Between two upright guides whose facing sides are 954 mm apart, a horizontal beam carries a plating barrel on two hooks and hangs from two belts. The belts pull at 350 mm either side of the middle, each through a pair of upright M16 eye bolts 96 mm apart, in welded sleeves of 22 mm outside diameter. The hooks' hangers are welded on at 337 mm from the middle, and roller brackets with stems 80 mm high lie along both sides at each end. An end plate and a pad need 21 mm of length at each end. If a hook snags, 5,790 N may act on it, 294 mm from the middle. It is made 40 times a year for corrosive steam.

The hooks hang almost below the belts, so bending is small. With 5,790 N on one hook, the far belt carries 5,790 × 56/700 = 463 N, and the moment at the loaded side's inner eye bolt is 463 × 0.652 = 302 N m. Across that bolt's hole, it is about 16 MPa in a 100 x 50 x 4 mm tube.

The joints set the section instead. The 100 mm sides stand upright and give the 80 mm stems a flat face with room for welds.

I saw the tube to 909 mm, which leaves 1.5 mm of running clearance at each end after the plate and pad. Four 22.25 mm holes go through top and bottom, at 302 and 398 mm either side of the middle. The sleeves welded into them keep the nuts from crushing the tube.

Stainless 304 is painted after welding.

CAD program (FreeCAD, mm):

```python
"""Lifting beam."""

import FreeCAD as App
import Part
from FreeCAD import Vector

WALL_T = 4
BELT_X = 350
BEAM = (100, 50)
BEAM_X = 454.5
EYE_OFF = 48
BEAM_SLEEVE_HOLE = 22.25
DOWN = Vector(0, 0, -1)
BOTH = (1, -1)


def drill(shape, points, way, d, depth):
    """Holes of diameter d that start at the points and run along way."""
    return shape.cut([Part.makeCylinder(d / 2, depth, p, way) for p in points])


def rounded_bar(length, width, height, radius):
    """Bar along X, centred on the origin, with its long edges rounded."""
    bar = Part.makeBox(length, width, height, Vector(-length / 2, -width / 2, -height / 2))
    long_edges = [e for e in bar.Edges if abs(e.Length - length) < 1e-6]
    return bar.makeFillet(radius, long_edges)


def tube(length, width, height, wall):
    outer = rounded_bar(length, width, height, 2 * wall)
    inner = rounded_bar(length, width - 2 * wall, height - 2 * wall, wall)
    return outer.cut(inner)


EYE_X = [s * BELT_X + t * EYE_OFF for s in BOTH for t in BOTH]

part = tube(2 * BEAM_X, *BEAM[::-1], WALL_T)
part = drill(part, [Vector(x, 0, BEAM[0] / 2) for x in EYE_X], DOWN, BEAM_SLEEVE_HOLE, BEAM[0])

result = part
Part.show(result)
```
